Water gets spilt when a floor scrubber's clean tank is filled from a hose through its top hatch, and when the recovery tank beside it is rinsed out. This piece catches it, above the electronics.

- Datum: the tanks' top, midway between their necks; x sideways, y to the rear.
- Necks: 132 mm outside, at x ±90, up to height 20, each on a 144 mm flange 4 mm high. Water must not pass beside them.
- Hatch above: 324 × 142 mm with 68 mm corners, on the same centre.
- Hull's underside: height 44 at the front edge, rising to 53 at the rear.
- Nuts reach height 13 at (0, −90) and (0, 92), with a 6 mm radius.
- A soft hose of 13 mm bore takes the water away from the rear side at x 45.
- Cold water, mild detergent, a hand leaning on it. 400 a year.

The tray must be wider than the hatch but pass between the nuts. A slot shape does both: 338 × 158 mm at the floor, opening to about 343 × 163 mm at the rim. Inside the rim, that is 6 mm or more beyond the hatch on every side, and it clears the nuts by about 5 mm.

I vacuum form it from 2 mm ABS over a simple raised tool. A shallow tray suits this, and 400 a year would not pay for an injection mould. The walls have 4° of draft and the floor's edge a 6 mm radius, so the sheet releases and does not thin to nothing.

The floor lies at height 6, over the neck flanges, and the rim at 39, 5 mm under the hull. The necks' holes are 138 mm, which leaves 3 mm all round for a rubber grommet that seals and carries the tray.

A 16.25 mm hole in the rear wall, centred 15 mm up, takes a hose tail that is cemented in; ABS bonds well with solvent. At least 5 mm of water stays below it and is wiped out.

CAD program (FreeCAD, mm):

```python
"""Fill tray."""

import math
import FreeCAD as App
import Part
from FreeCAD import Vector

SIDES = (1, -1)  # left, right; the nose points to -y
FRAME_PLATE = 5
SHELF_Z = 435
SHELF_TOP = SHELF_Z + FRAME_PLATE
TANK = (174, 274, 503)
MOUTH_X = 90
TANK_TOP = SHELF_TOP + TANK[2]
FILL_RADIUS, FILL_Z, FILL_WALL, FILL_DRAFT, FILL_HOLE = 79, (TANK_TOP + 6, TANK_TOP + 39), 2, 4, 138  # a tray under the hatch catches what misses the necks
OVERFLOW = 16
OVERFLOW_X = 45
OVERFLOW_Z = 15


def fill_body(inset, high):
    """The fill tray's outside or, inset, its forming tool; z = 0 is under its floor."""
    slope = math.tan(math.radians(FILL_DRAFT))
    low_radius = FILL_RADIUS - inset * (1 - slope)
    high_radius = low_radius + (high - inset) * slope
    profile = Part.makePolygon([
        Vector(-MOUTH_X, -low_radius, inset),
        Vector(-MOUTH_X, low_radius, inset),
        Vector(-MOUTH_X, high_radius, high),
        Vector(-MOUTH_X, -high_radius, high),
        Vector(-MOUTH_X, -low_radius, inset),
    ])
    middle = Part.Face(profile).extrude(Vector(2 * MOUTH_X, 0, 0))
    ends = []
    for side in SIDES:
        end = Part.makeCone(low_radius, high_radius, high - inset, Vector(0, 0, 0), Vector(0, 0, 1), 180)
        end.rotate(Vector(0, 0, 0), Vector(0, 0, 1), -90 * side)
        end.translate(Vector(side * MOUTH_X, 0, inset))
        ends.append(end)
    body = middle.multiFuse(ends).removeSplitter()
    floor_edges = [e for e in body.Edges if abs(e.CenterOfMass.z - inset) < 0.001]
    return body.makeFillet(6 - inset, floor_edges)


FILL_PORT = App.Placement(
    Vector(OVERFLOW_X, FILL_RADIUS, 0), App.Rotation(Vector(1, 0, 0), -90 - FILL_DRAFT)
) * App.Placement(Vector(0, -OVERFLOW_Z, 0), App.Rotation())

outside, inside = (fill_body(inset, FILL_Z[1] - FILL_Z[0]) for inset in (0, FILL_WALL))
part = outside.cut(inside)
for side in SIDES:
    part = part.cut(Part.makeCylinder(FILL_HOLE / 2, 3 * FILL_WALL, Vector(side * MOUTH_X, 0, -1.5 * FILL_WALL)))
port = Part.makeCylinder(OVERFLOW / 2 + 0.125, 3 * FILL_WALL, Vector(0, 0, -1.5 * FILL_WALL))
part = part.cut(port.transformed(FILL_PORT.toMatrix()))

result = part.removeSplitter()
Part.show(result)
```
